We need the deck that carries the rear of a toy puppy's battery box. Take as datum the middle of the top edge of the beam below, with x across the body, y to the rear and z up.

- Below: the beam's edge is 8 mm wide. Three of its pegs, 4.88 x 4.7 mm oval with flats 4.4 mm apart, and 3.8 mm long, point up into the deck at x = -16, 0 and 16.
- Above: the box's flat underside is at z = 8. Two pegs of the same oval and length, without flats, point down at x = -16 and 16, y = 0. The box runs back to y = 18, but its lower rear edge is rounded by 6 mm, so the flat ends at y = 12 and should be borne that far.

A child pressing on the rear of the box puts about 50 N on the deck. It must also work as an ordinary block of our range: 8 mm pitch and thickness, 4.8 mm sockets, edges 5.7 mm from the outer sockets, and 3.8 mm pegs 16 mm apart, alternating on opposite edges. Indoor use by children of five to seven; 50,000 a year.

The pegs at x = ±16 call for five sockets across. One row would hold the pegs, but the box's flat would reach 6 mm beyond its edge. Two rows, to 13.7 mm, would bear all of it, but a block stood against their rear pegs would hit the box. Three rows put the rear edge at 21.7 mm, clear of the box, so those pegs stay of use. That makes a block of 43.4 x 27.4 x 8 mm with 15 sockets.

At x = ±16 a peg from the beam and one from the box share a socket. Together they take 7.6 mm of its 8 mm.

It is injection moulded in ABS, which is tough and springs back after each push fit. Both faces are cored 3 mm deep round the socket rings, leaving a 2 mm web and a 1.1 mm rim, so no thick mass sinks. Ribs 2.4 mm wide tie the 7.2 mm rings together. They stop 1.2 mm below the ring tops, which leaves the mouths free to spring round an oval peg. The eight edge pegs lie on the middle plane, where the mould parts, so it needs no slides.

CAD program (build123d, mm):

```python
"""Plate 3x5. The origin is the block's centre, which lies at y = 8, z = 4 from the brief's datum."""

from functools import cache
from math import atan2, degrees, radians, tan
from build123d import *

PITCH = 8.0
THICK = 8.0
EDGE = 5.7  # from the outer sockets to the edge
CORNER = 0.6
RIM = 1.1
SOCKET, RING = 4.8, 7.2
WIDE_SOCKET, WIDE_RING = 7.6, 9.8
RECESS = 3.0  # both faces are cored out round the rings, down to a middle web
RIB, RIB_DROP = 2.4, 1.2  # ribs tie the rings together below their tops
LEAD_IN = 0.3
GRIP = 0.08
PEG, PEG_NARROW, PEG_LONG = SOCKET + GRIP, 4.7, 3.8
PEG_LAND, PEG_RELIEF = 1.6, 0.15  # beyond its land a peg narrows, and only guides
PEG_FLATS, PEG_TIP = 4.4, 0.5
PEG_POCKET_LONG, PEG_POCKET_WIDE, PEG_WEB = 1.8, 2.0, 1.2
DRAFT, FINE_DRAFT = 1.0, 0.55


def lean(high, draft=DRAFT):
    return high * tan(radians(draft))


def turned(*outline):
    """The solid of revolution about z of an outline of (r, z) corners."""
    with BuildPart() as body:
        with BuildSketch(Plane.XZ):
            Polygon(*outline, align=None)
        revolve(axis=Axis.Z)
    return body.part


def socket_room(d, thick=THICK):
    """The room of a block's socket: two drafted core pins meet in the middle, and each is d across half way down."""
    r, mouth = d / 2, thick / 2
    half = [(r + lean(mouth / 2 - LEAD_IN, FINE_DRAFT), mouth - LEAD_IN), (r + LEAD_IN, mouth), (0, mouth)]
    return turned(*[(x, -z) for x, z in half[::-1]], (r - lean(mouth / 2, FINE_DRAFT), 0), *half)


def oval_peg(root, tip):
    """A smooth peg along z, widest along y: a land without draft, a taper and a lead-in."""
    guide = tip - PEG_TIP - PEG_LAND
    with BuildPart() as peg:
        with BuildSketch(Plane.XY.offset(root)):
            SlotOverall(PEG, PEG_NARROW, rotation=90)
        extrude(amount=PEG_LAND - root)
        extrude(peg.faces().sort_by(Axis.Z)[-1], guide, taper=degrees(atan2(PEG_RELIEF / 2, guide)))
        extrude(peg.faces().sort_by(Axis.Z)[-1], PEG_TIP, taper=45)
    return peg.part


def slab(x0, x1, y0, y1, z, high, corner=0.0, draft=DRAFT):
    """A block that has its sizes at z and narrows from there, upward or downward."""
    with BuildPart() as body:
        with BuildSketch(Plane(((x0 + x1) / 2, (y0 + y1) / 2, z), x_dir=(1, 0, 0), z_dir=(0, 0, high))) as plan:
            Rectangle(x1 - x0, y1 - y0)
            if corner:
                fillet(plan.vertices(), corner)
        extrude(amount=abs(high), taper=draft)
    return body.part


@cache
def edge_peg():
    """A peg along +x from a block's edge, with a pocket in each flat."""
    with BuildPart() as peg:
        add(oval_peg(-RIM / 2, PEG_LONG), rotation=(0, 90, 0))
        Box(3 * PEG_LONG, 2 * PEG, PEG_FLATS, mode=Mode.INTERSECT)
        for side in (1, -1):
            add(slab(0, PEG_POCKET_LONG, -PEG_POCKET_WIDE / 2, PEG_POCKET_WIDE / 2, side * PEG_FLATS / 2, side * (PEG_WEB - PEG_FLATS) / 2), mode=Mode.SUBTRACT)
    return peg.part


def peg_block(outline, sockets, wide, ribs, pegs, blind=(), corner=CORNER):
    """A rim, a middle web, and ringed sockets tied by ribs on both faces.
    Sockets are (x, y), ribs (x, y, angle, length) and pegs (x, y, angle); blind rings have no through hole."""
    half, rib_top = THICK / 2, THICK / 2 - RIB_DROP
    with BuildPart() as body:
        with BuildSketch() as plan:
            Polygon(*outline, align=None)
            fillet(plan.vertices(), corner)
        extrude(amount=half, both=True, taper=DRAFT)
    with BuildPart() as recesses:
        with BuildSketch(Plane.XY.offset(half)):
            Polygon(*outline, align=None)
            offset(amount=-RIM, kind=Kind.INTERSECTION)
        extrude(amount=-RECESS, taper=DRAFT)
        mirror(about=Plane.XY)
    with BuildPart() as lattice:
        with BuildSketch():
            for x, y, angle, long in ribs:
                with Locations((x, y)):
                    Rectangle(long, RIB, rotation=angle)
        extrude(amount=rib_top, both=True)
        for spots, d in (([*sockets, *blind], RING), (wide, WIDE_RING)):
            if spots:
                with Locations(*spots):
                    add(turned((0, -half), (d / 2, -half), (d / 2 + lean(half), 0), (d / 2, half), (0, half)))
        if blind:
            with Locations(*blind):
                add(socket_room(SOCKET), mode=Mode.SUBTRACT)
    with BuildPart() as block:
        add(body.part)
        add(recesses.part - lattice.part, mode=Mode.SUBTRACT)
        with Locations(*[Location((x, y, 0), angle) for x, y, angle in pegs]):
            add(edge_peg())
        for spots, d in ((sockets, SOCKET), (wide, WIDE_SOCKET)):
            if spots:
                with Locations(*spots):
                    add(socket_room(d), mode=Mode.SUBTRACT)
    return block.part


def half_size(count):
    return (count - 1) * PITCH / 2 + EDGE


columns = 5
rows = 3
wide = ()

xs, ys = ([(k - (n - 1) / 2) * PITCH for k in range(n)] for n in (columns, rows))
a, b = half_size(columns), half_size(rows)
wide = [(i * PITCH, j * PITCH) for i, j in wide]
sockets = [(x, y) for x in xs for y in ys if (x, y) not in wide]
ribs = [(0, y, 0, 2 * a) for y in ys] + [(x, 0, 90, 2 * b) for x in xs]
pegs = [(x, b, 90) for x in xs[::2]] + [(x, -b, 270) for x in xs[1::2]] + [(a, y, 0) for y in ys[::2]] + [(-a, y, 180) for y in ys[1::2] or ys]

result = peg_block([(-a, -b), (a, -b), (a, b), (-a, b)], sockets, wide, ribs, pegs)
```
